An upright 3,000 rpm motor, 20 N·m at its peak, needs a shaft that also drives a helical gear of 87 teeth (left-hand, normal module 1.25, 15 mm wide) at 70 mm centres with a 17-tooth pinion. Heights are from the lower bearing's underside: gear −52 to −37 mm, a 30 mm lip seal −16 to −9 mm, the 30 × 16 mm bearing from 0, a rotor pack of 30 mm bore from 71 to 171 mm, and an encoder ring of 25 mm bore from 214 mm. Above come a 20 × 14 mm bearing from 226 mm and a keyed brake hub of 18 mm bore from 254 to 274 mm. The lower bearing locates the shaft, and the pinion end is pushed down through the seal at assembly; 300 a year.

A 17-tooth pinion of this module has a root of only 19.8 mm, too small for a bore and keyway of useful size. So the teeth are cut on the shaft itself, and the whole shaft is 16MnCr5: turned, hobbed, case hardened and ground, 330 mm long. Each end has a 60° centre, 5 mm wide; with one in the pinion end alone, the shaft can't be hobbed and ground between centres.

Above the teeth, a 19.5 mm neck, 13 mm long, lets the hob run out. It is the thinnest section that has to bend: 1.9 kN on the teeth, 22.5 mm from the neck's end, gives 43 N·m. With up to 8 N·m from the teeth's thrust this is about 70 MPa.

A 4 mm ramp then opens the seal's lip on the way in. The seal land is 29.9 mm, so the bearing slides over it to its seat of 30.012 mm.

A 36 mm shoulder and a circlip groove locate the lower bearing. The shoulder also stops the rotor pack, which comes from the other end. From there every seat is smaller than the one below, so all parts go on from the top. The brake hub has a 14 mm key and a circlip.

The part in build123d (millimetres):

```python
"""Motor shaft.

z = 0 is the pinion's lower end, 52 below the lower bearing's underside. SHAFT_STEPS counts from the floor, 242 lower still.
"""

import math
from build123d import *

SLIP, PRESS = 0.03, 0.04  # off the shaft for a spigot that centres; on the shaft for a press fit
SEAT = 0.012  # on a shaft under a bearing
LEAD = 0.5  # lead-in chamfer
KEYS = {18: (6, 6, 3.5, 2.8), 25: (8, 7, 4, 3.3), 40: (12, 8, 5, 3.3)}  # DIN 6885 by shaft: width, height, depth in shaft, in hub


def circle(d, count, start=0, z=0, centre=(0, 0)):
    """Points evenly spaced on a circle of diameter d."""
    turns = [math.radians(start + 360 * k / count) for k in range(count)]
    return [(centre[0] + d / 2 * math.cos(a), centre[1] + d / 2 * math.sin(a), z) for a in turns]


def polar(r, angle, z=0):
    return circle(2 * r, 1, angle, z)[0]


def stepped(steps, foot):
    """The section of a shaft from its steps, with a lead-in on every outside corner where the diameter changes by more than 1."""
    points, low = [(0, 0)], 0
    for k, (d, top) in enumerate(steps):
        before, after = steps[k - 1][0] if k else 0, steps[k + 1][0] if k + 1 < len(steps) else 0
        points += [(d, low, LEAD) if d > before + 1 else (d, low), (d, top - foot, LEAD) if d > after + 1 else (d, top - foot)]
        low = top - foot
    return points + [(0, low)]


CARRIER_Z = 297
CARRIER_T = 25
CARRIER_TOP = CARRIER_Z + CARRIER_T
MOTOR_RECESS = 6
MOTOR_Z = CARRIER_TOP - MOTOR_RECESS
LIP_TOP = 12
SHELL_Z, SHELL_L = MOTOR_Z + LIP_TOP, 186
STATOR_L = 100
STATOR_SEAT = 37
STATOR_Z = SHELL_Z + STATOR_SEAT
ROTOR_BORE = 30
LOWER_BEARING, UPPER_BEARING = (30, 62, 16), (20, 47, 14)  # 6206 and 6204: bore, outside, width
LOWER_BEARING_Z = 294
SHIELD_Z = SHELL_Z + SHELL_L
SHIELD_H = 27
SHIELD_FLOOR = 6
UPPER_BEARING_Z = SHIELD_Z + SHIELD_FLOOR
ENCODER_BORE = 25
ENCODER_Z = UPPER_BEARING_Z - 12
BRAKE_Z = SHIELD_Z + SHIELD_H
BRAKE_BORE = 18
BRAKE_HUB_Z = 7
BRAKE_HUB_L = 20
SHAFT_CLIP, BEARING_CLIP = (17, 1.3, 1.2), (28.6, 1.6, 1.5)  # DIN 471 for 18 and for 30: groove diameter, groove width, thickness
OFFSET = 70  # between the centres of the helical pair
HELICAL_MODULE, MOTOR_TEETH, HELICAL_TEETH = 1.25, 17, 87
HELICAL_BACKLASH = 0.1  # off each gear; keeps the teeth free if the centres close by 0.25
HELIX = math.degrees(math.acos(HELICAL_MODULE * (MOTOR_TEETH + HELICAL_TEETH) / 2 / OFFSET))
MOTOR_PINION_D, HELICAL_D = (HELICAL_MODULE * (teeth / math.cos(math.radians(HELIX)) + 2) for teeth in (MOTOR_TEETH, HELICAL_TEETH))
HELICAL_Z = 242
MOTOR_PINION_W = 17
TOP_SEAL = (30, 47, 7)
MOTOR_NECK_D, MOTOR_NECK_L = 19.5, 13  # lets the hob run out
SEAL_LAND_D, SEAL_RAMP = TOP_SEAL[0] - 0.1, 4  # the bearing passes over the land; the ramp opens the seal's lips
SHAFT_Z, NECK_TOP = HELICAL_Z, MOTOR_PINION_W + MOTOR_NECK_L
SHAFT_STEPS = [(SEAL_LAND_D, LOWER_BEARING_Z - 5), (LOWER_BEARING[0] + SEAT, LOWER_BEARING_Z + LOWER_BEARING[2]), (36, STATOR_Z), (ROTOR_BORE + PRESS, STATOR_Z + STATOR_L), (28, ENCODER_Z),
               (ENCODER_BORE - SLIP, UPPER_BEARING_Z), (UPPER_BEARING[0] + SEAT, BRAKE_Z + BRAKE_HUB_Z), (BRAKE_BORE - SLIP / 2, BRAKE_Z + BRAKE_HUB_Z + BRAKE_HUB_L + 4)]  # diameter, top
BRAKE_KEY = (BRAKE_Z + BRAKE_HUB_Z + BRAKE_HUB_L / 2 - SHAFT_Z, 14)  # middle, length
SHAFT_CLIP_Z, BEARING_CLIP_Z = BRAKE_Z + BRAKE_HUB_Z + BRAKE_HUB_L - SHAFT_Z, LOWER_BEARING_Z - BEARING_CLIP[1] - SHAFT_Z
CENTRE_D = 5  # 60 degree centre in each end, for hobbing and grinding
CENTRE_DEEP = CENTRE_D / 2 / math.tan(math.radians(30))
SHAFT_L = SHAFT_STEPS[-1][1] - SHAFT_Z
MOTOR_SHAFT = [(0, CENTRE_DEEP), (CENTRE_D, 0), (MOTOR_PINION_D, 0, LEAD), (MOTOR_PINION_D, NECK_TOP), (SEAL_LAND_D, NECK_TOP + SEAL_RAMP), *stepped(SHAFT_STEPS, SHAFT_Z)[2:-1],
               (CENTRE_D, SHAFT_L), (0, SHAFT_L - CENTRE_DEEP)]
X = Vector(1, 0, 0)
Z = Vector(0, 0, 1)


def corners(points):
    """A half section with its chamfers worked out: (diameter, z)."""
    out = []
    for k, (d, z, *edge) in enumerate(points):
        here = Vector(d / 2, z)
        for other in (points[k - 1], points[(k + 1) % len(points)]) if edge else ():
            cut = here + (Vector(other[0] / 2, other[1]) - here).normalized() * edge[0]
            out.append((2 * cut.X, cut.Y))
        out += [] if edge else [(d, z)]
    return [p for k, p in enumerate(out) if math.dist(p, out[k - 1]) > 1e-6]


def section(points):
    return Face(Wire.make_polygon([(d / 2, 0, z) for d, z in corners(points)]))


def band(outside, bore, low, high):
    """The sketch of a groove or tube."""
    return section([(bore, low), (outside, low), (outside, high), (bore, high)])


def key_floor(seat, middle):
    """On the +x side of a shaft."""
    return Plane((seat / 2 - KEYS[seat][2], 0, middle), x_dir=Z, z_dir=X).location


def shaft_keyway(seat, middle, length):
    extrude(key_floor(seat, middle) * slot(length, KEYS[seat][0]), amount=seat, mode=Mode.SUBTRACT)


def slot(length, width):
    with BuildSketch() as sketch:
        SlotOverall(length, width)
    return sketch.sketch


def tooth_gaps(module, teeth, backlash, low, high, helix=0.0):
    """What the hob takes between low and high; a tooth stands on +x at z = low."""
    lean = math.cos(math.radians(helix))
    pitch, pressure = module * teeth / lean / 2, math.atan(math.tan(math.radians(20)) / lean)
    base, root, tip = pitch * math.cos(pressure), pitch - 1.25 * module, pitch + module + 0.2

    def flank(r, k, side):
        roll = math.acos(min(base / r, 1))
        half = math.pi / 2 / teeth - backlash / 2 / pitch + math.tan(pressure) - pressure - math.tan(roll) + roll
        return Vector(polar(r, 360 * k / teeth + side * math.degrees(half), low))

    edges, start = [], max(base, root)
    for k in range(teeth):
        for side in (-1, 1):
            edges.append(Edge.make_three_point_arc(*(flank(r, k, side) for r in (start, 0.6 * start + 0.4 * tip, tip))))
            if base > root:
                edges.append(Edge.make_line(flank(root, k, side), flank(base, k, side)))
        edges += [Edge.make_line(flank(tip, k, -1), flank(tip, k, 1)), Edge.make_line(flank(root, k, 1), flank(root, k + 1, -1))]
    gaps = Face(Wire.make_circle(tip + 2, Plane.XY.offset(low)), Wire.combine(edges))
    twist = math.degrees((high - low) * math.tan(math.radians(helix)) / pitch)
    return Solid.extrude_linear_with_rotation(gaps, (0, 0, low), (0, 0, high - low), twist) if helix else Solid.extrude(gaps, (0, 0, high - low))


with BuildPart() as shaft:
    revolve(section(MOTOR_SHAFT), Axis.Z)
    revolve(band(2 * BRAKE_BORE, SHAFT_CLIP[0], SHAFT_CLIP_Z, SHAFT_CLIP_Z + SHAFT_CLIP[1]), Axis.Z, mode=Mode.SUBTRACT)
    revolve(band(2 * SEAL_LAND_D, BEARING_CLIP[0], BEARING_CLIP_Z, BEARING_CLIP_Z + BEARING_CLIP[1]), Axis.Z, mode=Mode.SUBTRACT)
    revolve(band(2 * MOTOR_PINION_D, MOTOR_NECK_D, MOTOR_PINION_W, NECK_TOP), Axis.Z, mode=Mode.SUBTRACT)
    shaft_keyway(BRAKE_BORE, *BRAKE_KEY)
    add(tooth_gaps(HELICAL_MODULE, MOTOR_TEETH, HELICAL_BACKLASH, 0, MOTOR_PINION_W + 1, HELIX), mode=Mode.SUBTRACT)

result = shaft.part
```
